Between a small gear motor and a ball screw we need a link that passes torque and nothing else. The two axes may lie 0.2 mm apart, and the gearhead must get no side load from that.

From the motor's hub, whose seat is z = 0, two prongs rise on opposite sides: 1 mm wide, 1.5 mm high, from 2.1 to 3 mm radius. From above comes the screw's foot, a 2 mm stub ground to a blade 1 mm thick. Its tip stands at z = 0.3. Above z = 3.1 the foot widens to the thread of a lock nut. Around the axis, a circle of 11 mm is free.

Stall torque is 17.6 mN m, in both directions, and speed goes up to 720 rpm. The blade has to enter blind when the motor unit is slid on. Light grease, indoors. We need 300 a year.

Two sliding pairs at right angles let the axes stand apart and still pass torque. So the part is a floating disc, 6 mm across and 2.9 mm thick, which leaves 0.2 mm under the lock nut's thread.

Acetal slides well on metal and mills cleanly from sheet. The blade's slot and the prongs' notches are both 1.05 mm wide: 0.05 mm of play lets them slide with little backlash. The slot is 3.25 mm long with round ends, so the 2 mm blade can move 0.2 mm either way. The notches start far enough in to give the prongs the same travel. A 0.75 mm web stays between slot and notch.

The blade presses hardest at its edges. With 2 mm of full contact height and 0.87 mm half width that is 3 × 17.6 / (2 × 2 × 0.87²) = 17 MPa, well within what acetal bears.

A 0.3 mm chamfer round the slot's upper edge guides the blade in.

The part in build123d (millimetres):

```python
"""Coupling disc. It floats between hub and screw, and passes torque only: the screw's blade slides along its slot, the hub's prongs across that in its notches."""

from build123d import *

LEAD_IN = 0.3
STUB_D = 2
COUPLING_D = 6
COUPLING_L = 5.7
COUPLING_STEP = 2.8
BLADE_T, SLOT_PLAY, FLOAT = 1, 0.05, 0.2  # Oldham coupling: blade and prongs slide in the disc, and so take up 0.2 between the axes
PRONG_R = 2.1
DISC_T, BLADE_SLOT_L, NOTCH_FROM = COUPLING_L - COUPLING_STEP, STUB_D + FLOAT, PRONG_R - FLOAT - 0.1

width = BLADE_T + SLOT_PLAY
with BuildPart() as disc:
    with BuildSketch():
        Circle(COUPLING_D / 2)
        SlotCenterToCenter(BLADE_SLOT_L, width, mode=Mode.SUBTRACT)
        with PolarLocations(NOTCH_FROM + COUPLING_D / 2, 2, 90):
            SlotCenterToCenter(COUPLING_D, width, mode=Mode.SUBTRACT)
    extrude(amount=DISC_T)
    chamfer(disc.faces().sort_by(Axis.Z)[-1].inner_wires()[0].edges(), LEAD_IN)

result = disc.part
```
